Background: a double-acting air cylinder, 32 mm bore, works a gripper at up to 8 bar and 250 mm/s. This is its piston. Datum: the cylinder's front floor; mm.
- The rear cover stands at 49. The stroke is 23, from bumper to bumper.
- A snap-on bumper ring goes on each end: 26 across, 3.5 thick, with a 1 mm lip of 15.5 bore next to the piston, opening to 17.6 beyond. Each should be able to give 1.4 before metal lands.
- Rod: 12 across, its shoulder at 26.9 when fully back, then an M8 stud 12.5 long. No air may leak along it.
- The piston must be held from the rear while the rod's far end is screwed up.
- It carries a guide strip 3 × 1.5, a rubber seal 32 × 24 × 3.2, and two half-ring magnets, 31 × 24.2 × 5, for a switch outside.
- Quantity: 1,000 a year.

The magnets must be sensed from outside and the piston should be light, so it is turned from 6061 bar in two chuckings.

The length follows from the cylinder: 49 − 23 − 2 × 1.4 = 23.2 mm. Each end has a spigot 17 mm across and 2.1 mm high, with a groove behind its edge that catches the bumper's lip. The bumper then stands 1.4 mm proud.

The outside is 31.6 mm. The guide strip in its groove makes 31.9 mm, so strip and seal touch the bore and the aluminium does not. The grooves for guide strip, magnets and seal follow from front to rear.

In front, a socket 12 mm across and 2.5 mm deep centres the rod, and the M8 thread behind it is blind, so no air can pass. Two 3 mm holes in the rear face, 10.5 mm apart, take a pin spanner.

CAD program (build123d, mm):

```python
"""Piston: z runs from the end of its front spigot to the rear.

BORE_X (the cylinder's front floor) and COVER_X (the rear cover) count from the front face of the gripper's body, 53.5 ahead of that floor.
"""

import math
from build123d import *

LEAD_IN = 0.3  # chamfer at the mouths of holes
DRILL_POINT = 140
M8 = 8
M8_CORE = 6.8
BORE_X = 53.5
STROKE = 23
ROD_D = 12
COVER_X = 102.5
SPIGOT_D, SPIGOT_L, BARB_ROOT, BARB_SLOT = 17, 2.1, 15.8, 1.1  # a bumper snaps over each spigot
BUMPER_T = 3.5
BUMPER_PROUD = BUMPER_T - SPIGOT_L
PISTON_D = 31.6  # only band and seal touch the bore
PISTON_L = COVER_X - BORE_X - STROKE - 2 * BUMPER_PROUD
PISTON_ROOT = 24  # floor of the grooves of magnet and seal
BAND_Z = 3.5
BAND_SLOT = 3.2
BAND_ROOT = 28.9
MAGNET_Z = 8
MAGNET_SLOT = 5.3
SEAL_Z = 15
SEAL_SLOT = 3.5
PILOT_L, PISTON_TAP, PISTON_DRILL = 2.5, 17, 19
SPANNER_SPAN, SPANNER_D, SPANNER_DEPTH = 10.5, 3, 3  # two holes for a pin spanner
PISTON_GROOVES = ((BAND_Z, BAND_SLOT, BAND_ROOT), (MAGNET_Z, MAGNET_SLOT, PISTON_ROOT), (SEAL_Z, SEAL_SLOT, PISTON_ROOT))
SIDES = (1, -1)


def point_length(d):
    return d / 2 / math.tan(math.radians(DRILL_POINT / 2))


def turned(points, arc=360):
    """A solid of revolution about z through (radius, z) points."""
    with BuildPart(mode=Mode.PRIVATE) as solid:
        with BuildSketch(Plane.XZ):
            Polygon(*points, align=None)
        revolve(axis=Axis.Z, revolution_arc=arc)
    return solid.part


def hole(*steps, mouth=0.0, point=False):
    """The room of a stepped hole, down from z = 0: (diameter, depth) of each step, a chamfered mouth, a drill's point."""
    first = steps[0][0] / 2
    points, top = [(0, 0), (first + mouth, 0)], mouth
    for d, depth in steps:
        points += [(d / 2, -top)] * bool(top) + [(d / 2, -depth)]
        top = depth
    return turned(points + [(0, -top - point * point_length(steps[-1][0]))])


def spigot_profile():
    """One end of the piston, as (radius, depth from that end): the barb, the groove behind it, and the face."""
    r, barb, root = PISTON_D / 2, SPIGOT_D / 2, BARB_ROOT / 2
    return [(barb - LEAD_IN, 0), (barb, LEAD_IN), (barb, SPIGOT_L - BARB_SLOT), (root, SPIGOT_L - BARB_SLOT), (root, SPIGOT_L),
            (r - LEAD_IN, SPIGOT_L), (r, SPIGOT_L + LEAD_IN)]


def piston_profile():
    """The piston's outside, as (radius, z) from the front."""
    r, end = PISTON_D / 2, spigot_profile()
    grooves = [point for z, w, root in PISTON_GROOVES for point in ((r, z), (root / 2, z), (root / 2, z + w), (r, z + w))]
    return [*end, *grooves, *[(r, PISTON_L - depth) for r, depth in reversed(end)]]


socket = hole((ROD_D, PILOT_L), (M8, PISTON_TAP), (M8_CORE, PISTON_DRILL), mouth=LEAD_IN, point=True)  # blind, so that no air passes the thread
with BuildPart() as piston:
    with BuildSketch(Plane.XZ):
        Polygon((0, 0), *piston_profile(), (0, PISTON_L), align=None)
    revolve(axis=Axis.Z)
    with Locations(Plane.YX):
        add(socket, mode=Mode.SUBTRACT)
    with Locations(*[(side * SPANNER_SPAN / 2, 0, PISTON_L) for side in SIDES]):
        Hole(SPANNER_D / 2, SPANNER_DEPTH)

result = piston.part
```
